This bar swings the three contact arms of a 415 V breaker together. Poles are 35 mm apart. Sizes start at its axis, contacts closed, "ahead" being toward the tips.
- Bearings: 11.24 mm seats in two partitions, 18 to 21 mm either side of the middle.
- Arms: 6 mm thick, on 4 mm cross pins 12 mm ahead and 2.5 mm below. Each tip pushes back with 19 N, 40 mm ahead.
- Drive: two 1.5 mm links beside the middle arm, on its pin.
- Contact springs: 5.6 mm in diameter, below the axis, 8.4 mm long at 45 N; they press on the arms at 3.6 mm below.
- Braids: 14 mm wide, leaving to the rear.
- Base floor: 14.6 mm below; it stops the bar at 30 degrees open.
- Channels: 28 mm wide at the outer poles, 36 mm at the middle one; arc gas must not pass between poles.
- 690 V between poles, heaters at 125 °C nearby.
- 100,000 a year.

The bar joins three poles at different voltages, close to heaters and arcs, so it has to be an insulator that does not soften. Filled phenolic, compression moulded, is both.

Each pole has a block 21 mm wide. Its arm slot narrows to 6.4 mm, or 9.6 mm in the middle, where the links need room too. A round well, its floor 12 mm below the axis, holds the contact spring at its 8.4 mm length. Behind it the block is open for the braid.

Between the blocks run necks of 11 mm. Each carries the torque of one outer pole, 19 x 40 = 760 N mm: 16 x 760 / (3.14 x 11³) = 2.9 MPa, which is low even for a brittle material.

Collars of 14.6 mm stand about 0.25 mm from the partitions. They cover the bearing gaps against gas and limit the end play.

The underside has a flat heel that lies on the base's floor at 30 degrees, as the stop.

The part in build123d (millimetres):

```python
"""Crossbar."""

from math import cos, radians, tan
from build123d import *

WIDTH = 105
PITCH = 35
DRAFT = 0.5
POLES = (-PITCH, 0, PITCH)
FLOOR = 4
SEAT = 7
CHANNEL_W = 28
STRAP_T = 4
TIP_T = 2
BRAID_W = 14
CROSSBAR, NECK_D, OPENING, WIPE = (0, 18.6), 11, 30, 5  # 2 mm of wipe at the tips, once the pins' play is taken up
HOLDER_W, HOLDER_NOSE, CRANK, SPRING_FLOOR = 21, 18, (12, -2.5), -12
ARM_T = 6
ARM_BELLY = 5.1
ARM_PIN_D = 4
ARM_LOW = CROSSBAR[1] + CRANK[1] - SEAT - STRAP_T - 2 * TIP_T
SLOT_FLOOR, SPRING_TOP = [CRANK[1] - low / cos(radians(WIPE)) + (CRANK[0] - y) * tan(radians(WIPE)) for y, low in ((HOLDER_NOSE, ARM_BELLY), (2.8, ARM_LOW))]
SHEET = 1.5
PLAY = 0.1
UP = (Align.CENTER, Align.CENTER, Align.MIN)
CUT = Mode.SUBTRACT


def shifted(origin, offset, angle=0):
    """The point at an offset from the origin, the offset turned by the angle."""
    return tuple(Vector(origin) + Vector(offset).rotate(Axis.Z, angle))[:2]


def seen_from(origin, point, angle=0):
    return shifted((0, 0), Vector(point) - Vector(origin), -angle)


CONTACT_SPRING = (0.9, 5.6, 3.5, 10.9, SPRING_TOP - SPRING_FLOOR)
HEEL = [seen_from((0, 0), (y, FLOOR - CROSSBAR[1]), OPENING) for y in (-8.5, 2.7)]  # lies on the floor at OFF
HOLDER_OUTLINE = [(-15, 0), (*HEEL[0], 1), (*HEEL[1], 10), (6, -14, 8), (HOLDER_NOSE - 0.2, -11, 3), (HOLDER_NOSE + 0.5, 0), (HOLDER_NOSE, 6.5, 5), (-6, 6.5, 7)]


def outline(corners):
    """A polygon with its corners rounded."""
    with BuildSketch() as sketch:
        Polygon(*[corner[:2] for corner in corners], align=None)
        for x, y, *radius in corners:
            if radius:
                fillet(sketch.vertices().sort_by_distance((x, y, 0))[0], radius[0])
    return sketch.sketch


def drafted(plan, z0, z1):
    """A prism on the plan that narrows by the draft from z0 to z1."""
    with BuildPart(mode=Mode.PRIVATE) as prism:
        extrude(plan, abs(z1 - z0))
        draft(prism.faces() - prism.faces().filter_by(Plane.XY), Plane.XY, DRAFT)
    return Pos(Z=z0) * (prism.part if z1 > z0 else prism.part.mirror(Plane.XY))


def blocks(xs, width, ys, z0, z1, mode=Mode.ADD, radius=0):
    """Drafted pads or pockets, one at each x, between two ys."""
    corners = [(-width / 2, min(ys)), (width / 2, min(ys)), (width / 2, max(ys)), (-width / 2, max(ys))]
    block = drafted(outline([(*corner, radius) if radius else corner for corner in corners]), z0, z1)
    add([Pos(X=x) * block for x in xs], mode=mode)


def posts(places, d, z0, z1, mode=Mode.ADD):
    """Drafted bosses or cored holes."""
    height = abs(z1 - z0)
    with Locations([Location((x, y, z0), (0 if z1 > z0 else 180, 0, 0)) for x, y in places]):
        Cone(d / 2, d / 2 - height * tan(radians(DRAFT)), height, align=UP, mode=mode)


def arm_slots():
    """Room in the crossbar for arms, lower links, braids and contact springs."""
    with BuildPart() as slots:
        blocks((-PITCH, PITCH), ARM_T + 0.7, (0, 22), 9, SLOT_FLOOR)
        blocks([0], ARM_T + 2 * SHEET + 0.9, (0, 22), 9, SLOT_FLOOR)
        blocks(POLES, BRAID_W + 1.4, (-17, 6), 9, SLOT_FLOOR)
        blocks(POLES, BRAID_W + 1.4, (-17, -8), 9, -15)
        posts([(x, 0) for x in POLES], CONTACT_SPRING[1] + 0.6, 0, SPRING_FLOOR)
    return slots.part


with BuildPart() as bar:
    for z in (-15, 9):
        blocks(POLES, HOLDER_W, (-17, 22), 0, z)
    with BuildSketch(Plane.YZ):
        add(outline(HOLDER_OUTLINE))
    extrude(amount=WIDTH / 2, both=True, mode=Mode.INTERSECT)
    with BuildSketch():  # necks, with collars that baffle the gas and set the end play
        inner, collar, outer = HOLDER_W / 2 - 1, PITCH - CHANNEL_W / 2 + 0.4, PITCH - HOLDER_W / 2 + 1
        Polygon((inner, 0), (outer, 0), (outer, 7.3), (collar + 0.2, 7.3), (collar, NECK_D / 2), (inner, NECK_D / 2), align=None)
        mirror(about=Plane.YZ)
    revolve(axis=Axis.X)
    add(arm_slots(), mode=CUT)
    with Locations(Location((0, *CRANK), (0, 90, 0))):
        Hole((ARM_PIN_D + PLAY) / 2)

result = bar.part
```
